The last joint of a robot wrist needs a fixed ring round its turning gearbox output, to carry a lip seal and close the gap behind the tool flange. Let z = 0 be the gearbox's fixed face, which is 80 mm across and sits in an 80.02 mm bore that runs on to z = 9. Eight M3 screws on a 74 mm circle, at 45, 75, 105 and 135° and opposite, clamp the ring and the gearbox together; their heads are 5.5 mm across and 3 high. The output is 60 mm across, and the tool flange begins at z = 20. The seal is 60 × 65 × 4 mm. A rubber washer 3 mm thick fills the bore's mouth round the ring. Splashes and dust are expected, and 400 rings are needed a year.

Every surface is concentric, so the ring is turned, from 6061-T6 tube to save boring out a solid bar. The screw holes are drilled in a jig, and black anodising protects the visible part.

A flange 2.5 mm thick and 79.94 mm across lies under the screw heads and centres in the wrist's bore. The heads then end at z = 5.5, below the rubber washer, which starts at 6. The neck is 68 mm across: the heads begin at 68.5 mm, so it could hardly be larger, and the seal's 65 mm seat leaves only 1.5 mm of wall inside it.

Behind the seal the bore is 61 mm, which clears the turning output by 0.5 mm all round. The seal's seat is 4.5 mm deep, so the seal sits just below the end. The ring ends at z = 19.5 and leaves 0.5 mm to the tool flange.

The model, in FreeCAD:

```python
"""Wrist ring. The gearbox's fixed face, the brief's z = 0, lies at z = 64 here."""

import math
import FreeCAD as App
import Part
from FreeCAD import Vector

FLANGE_OUT = 96
Z = Vector(0, 0, 1)


def polar(centre, r, angle):
    return centre[0] + r * math.cos(math.radians(angle)), centre[1] + r * math.sin(math.radians(angle))


CLEAR = {3: 3.4, 4: 4.5, 5: 5.5, 6: 6.6}
SLIP = 0.06


def circle(pcd, angles, z=0):
    """The points of a bolt circle."""
    return [Vector(*polar((0, 0), pcd / 2, a), z) for a in angles]


def revolve_profile(profile):
    """Turns (radius, height) corners about z."""
    points = [Vector(r, 0, z) for r, z in profile]
    section = Part.Face(Part.makePolygon(points + points[:1]))
    return section.revolve(Vector(0, 0, 0), Z, 360)


def lathe(outside, inside):
    """The section of a turned piece: both lists run from the bottom up."""
    return [*outside, *inside[::-1]]


J5_SPLINE_D = 60
J6_SPLINE_D = 60
J6_FLANGE_D = 80
J6_SPLINE_LENGTH = 22
J6_FLANGE_PCD = 74
J6_SCREW = 3
J6_FLANGE_HOLES = (45, 75, 105, 135, 225, 255, 285, 315)
J6_AT = Vector(86, 0, 0)

WRIST_SEAL = (J5_SPLINE_D, 65, 4)
RING_D = 68
FLANGE_THICK = 12
RING_FLANGE = 2.5
J6_FLANGE_FACE = J6_AT.x - J6_SPLINE_LENGTH
FLANGE_BACK = FLANGE_OUT - FLANGE_THICK


def ring_profile():
    """It is clamped on the J6 reducer and carries the lip seal."""
    flange, r, bore, seal = (J6_FLANGE_D - SLIP) / 2, RING_D / 2, J6_SPLINE_D / 2 + 0.5, WRIST_SEAL[1] / 2
    z0, z1 = J6_FLANGE_FACE, FLANGE_BACK - 0.5
    seat = z1 - WRIST_SEAL[2] - 0.5
    outside = [(flange, z0), (flange, z0 + RING_FLANGE), (r, z0 + RING_FLANGE), (r, z1 - 0.4), (r - 0.4, z1)]
    inside = [(bore, z0), (bore, seat), (seal, seat), (seal, z1 - 0.3), (seal + 0.3, z1)]
    return outside, inside


def ring_holes():
    points = circle(J6_FLANGE_PCD, J6_FLANGE_HOLES, J6_FLANGE_FACE - 1)
    return [Part.makeCylinder(CLEAR[J6_SCREW] / 2, RING_FLANGE + 2, p, Z) for p in points]


def make_wrist_ring():
    part = revolve_profile(lathe(*ring_profile()))
    return part.cut(ring_holes())


result = make_wrist_ring()
Part.show(result)
```
